Please design the type label for a small gauge head. It goes on a painted sleeve, 31 mm across and 59 mm long.

Positions run from the sleeve's front end. A round inspection sticker already takes the length from 8 to 20 mm, and the label must stay behind it. It has to hold four lines of 2 mm text, each up to 36 mm long, and all of it must be visible from one side without turning the head.

The head is handled often, wiped with alcohol and baked at 100 °C, and the label must not peel at its edges. 2,000 a year.

Polyester film takes alcohol and 100 °C, and at 0.1 mm thick it bends easily round a 31 mm sleeve. It is self-adhesive and die cut. The adhesive is a permanent acrylic rated to 120 °C, because a rubber-based one softens in the bake and lets the edges lift.

The length round the sleeve is 40 mm, which gives the 36 mm lines a 2 mm margin at each end. It covers 40 / (π × 31.1) of a turn, or 147°. That is under half a turn, so both ends can be seen at once.

Four lines of 2 mm with 1 mm between and around them make the 13 mm width, which fits easily in the 39 mm behind the sticker. The corners are rounded to 1 mm, because a sharp corner is the first place a wiping cloth lifts.

CAD program (build123d, mm):

```python
"""Nameplate, bent as it lies on the sleeve.

Z is the sleeve's axis and points to its front end. The origin is at the middle
of the label's width, 34 mm behind that end.
"""

from math import degrees
from build123d import *

SLEEVE_D = 31
LABEL_T = 0.1
PLATE_W = 13
PLATE_L = 40
PLATE_CORNER = 1

arc = degrees(2 * PLATE_L / (SLEEVE_D + LABEL_T))
with BuildPart() as plate:
    with BuildSketch(Plane.XZ.rotated((0, 0, -arc / 2))), Locations(((SLEEVE_D + LABEL_T) / 2, 0)):
        Rectangle(LABEL_T, PLATE_W)
    revolve(axis=Axis.Z, revolution_arc=arc)
    fillet(plate.edges().sort_by(SortBy.LENGTH)[:4], PLATE_CORNER)

result = plate.part
```
